One internal gear serves both planetary stages of a toy's gear motor, and also carries the front of the motor can. Depths are from the motor's front face. Each stage has three PA6 planets of 14 teeth, module 0.4, 25 degrees, on an orbit of 4.8 mm radius, 2.5 wide; they run at depths of 10.4 to 12.9 and 14.3 to 16.8. The can starts at 18.6. It has flats above and below, 15.1 apart, and a boss 6.15 across and 1.6 long. The housing offers two side arms, 5 mm wide, inner faces 9.05 from the axis, depth 9 to 17. Its base lies 9.05 below the axis, and a cover surrounds all at 10.5 radius. With the output blocked, this gear must hold 110 N mm: 105 from the planets and 5 from the can. Dry or lightly greased. 50,000 a year.

Both stages have the same planets and orbit, so one straight row of 38 teeth serves them: 14 + 24 = 38. One core forms it from the open front. I use acetal, which slides well on PA6 and keeps its size in moist air.

The body is 9.5 mm long and 9.3 in radius, cut flat at the sides and below to clear the arms and the base. At the flats at least 0.8 mm remains behind the tooth gaps.

The torque has to leave through the arms. On each side two keys take an arm between them. At 9.4 mm from the axis, 110 N mm on two keys is 5.9 N each, or 2.1 MPa of shear over 1 x 2.8 mm.

A floor of 1.7 separates gears and can, with a 6.25 hole for the boss. Behind it two lugs, 15.25 apart, hold the can's flats so that it cannot turn.

The model, in CadQuery:

```python
"""Ring gear."""

import math
import cadquery as cq

PITCH = 8
PLATE = 3.2
PLAY = 0.2
HOLE_Z = 5.8
DRAFT = 0.5
CORE_DRAFT = 0.75
CORE_SLANT = math.tan(math.radians(CORE_DRAFT))
MOTOR_L = 6 * PITCH - PLAY
MOTOR_R = 11.8
MOTOR_AXIS_H = 2 * PLATE + HOLE_Z
MOTOR_FOOT = 3.15
NOSE_L = 9
ARM_X = (9.05, 10.2)  # inner and outer face
ARM_W = 5
RING_KEY = (1.6, 1, 2.8)  # height, width, length
PLANET_MODULE = 0.4
PLANET_ANGLE = 25
SUN_TEETH = 10
PLANET_TEETH = 14
RING_TEETH = SUN_TEETH + 2 * PLANET_TEETH
FINE_BACKLASH = 0.06
FINE_ADDENDUM = 0.85
PLANET_W = 2.5
RUN = 0.15
END_PLAY = 0.1
CARRIER_T = 1.2
STAGE_DEPTH = [NOSE_L + END_PLAY + k * (CARRIER_T + PLANET_W + 2 * END_PLAY) for k in range(3)]
RING_R = 9.3
RING_FLOOR = 1.7
CAN_DEPTH = STAGE_DEPTH[2] + RING_FLOOR
CAN = (20.1, 15.1, 25)  # diameter, over the flats, length
CAN_BOSS = (6.15, 1.6)  # diameter, length


def drafted(x0, x1, y0, y1, z0, z1, angle=DRAFT):
    """A square feature that has its full size at z0 and draws in toward z1."""
    return (
        cq.Workplane("YX", origin=((x0 + x1) / 2, (y0 + y1) / 2, z0))
        .rect(y1 - y0, x1 - x0)
        .extrude(z0 - z1, taper=angle)
    )


def cored(diameter, depth):
    """A round, drafted solid down from z = 0, where it has its full diameter; here it is the body's outside."""
    cone = cq.Solid.makeCone(
        diameter / 2, diameter / 2 - depth * CORE_SLANT, depth, cq.Vector(0, 0, 0), cq.Vector(0, 0, -1)
    )
    return cq.Workplane(obj=cone)


def teeth(plane, module, count, angle=20, addendum=1.0, dedendum=1.25, thinner=0.0):
    """Outline of an involute gear with a tooth on +x."""
    involute = lambda a: math.tan(a) - a
    pitch_r, alpha = module * count / 2, math.radians(angle)
    base, root, tip = pitch_r * math.cos(alpha), pitch_r - dedendum * module, pitch_r + addendum * module
    half = lambda r: math.pi / 2 / count - thinner / 2 / pitch_r + involute(alpha) - involute(math.acos(base / r))
    at = lambda r, a: (r * math.cos(a), r * math.sin(a))
    flank = (root + tip) / 2
    step = 2 * math.pi / count
    outline = plane.moveTo(*at(root, -half(root)))
    for k in range(count):
        middle = k * step
        outline = (
            outline.threePointArc(at(flank, middle - half(flank)), at(tip, middle - half(tip)))
            .threePointArc(at(tip, middle), at(tip, middle + half(tip)))
            .threePointArc(at(flank, middle + half(flank)), at(root, middle + half(root)))
            .threePointArc(at(root, middle + step / 2), at(root, middle + step - half(root)))
        )
    return outline.close()


front = -STAGE_DEPTH[0]
ring = cored(2 * RING_R, CAN_DEPTH + front).translate((0, 0, front))

# flats clear the nose's arms and its base; two keys on each side take an arm between them and carry the torque
ring = ring.intersect(
    drafted(0.1 - ARM_X[0], ARM_X[0] - 0.1, MOTOR_FOOT - MOTOR_AXIS_H + 0.1, MOTOR_R, front, -MOTOR_L)
)
keys = (
    cq.Workplane("XY", origin=(0, 0, front))
    .rarray(2 * ARM_X[0] - 0.1, ARM_W + RING_KEY[1] + RUN, 2, 2)
    .rect(RING_KEY[0], RING_KEY[1])
    .extrude(-RING_KEY[2])
)

# two lugs hold the can by its flats
lugs = (
    cq.Workplane("XY", origin=(0, 0, -CAN_DEPTH))
    .rarray(1, CAN[1] + 1 + RUN, 1, 2)
    .rect(5.4, 1)
    .extrude(-2.8)
)
ring = ring.union(keys).union(lugs)

gaps = (
    teeth(
        cq.Workplane("XY", origin=(0, 0, -STAGE_DEPTH[2])),
        PLANET_MODULE, RING_TEETH, PLANET_ANGLE, 1.1, FINE_ADDENDUM, -FINE_BACKLASH,
    )
    .extrude(STAGE_DEPTH[2] - STAGE_DEPTH[0])
    .rotate((0, 0, 0), (0, 0, 1), 180 / RING_TEETH)
)
recess = (
    cq.Workplane("XY", origin=(0, 0, front))
    .circle(PLANET_MODULE * (RING_TEETH / 2 + 1.2))
    .extrude(-(CARRIER_T - 0.2))
)
bore = cq.Workplane("XY").circle(CAN_BOSS[0] / 2 + 0.05).extrude(-MOTOR_L)

result = ring.cut(gaps).cut(recess).cut(bore)
```
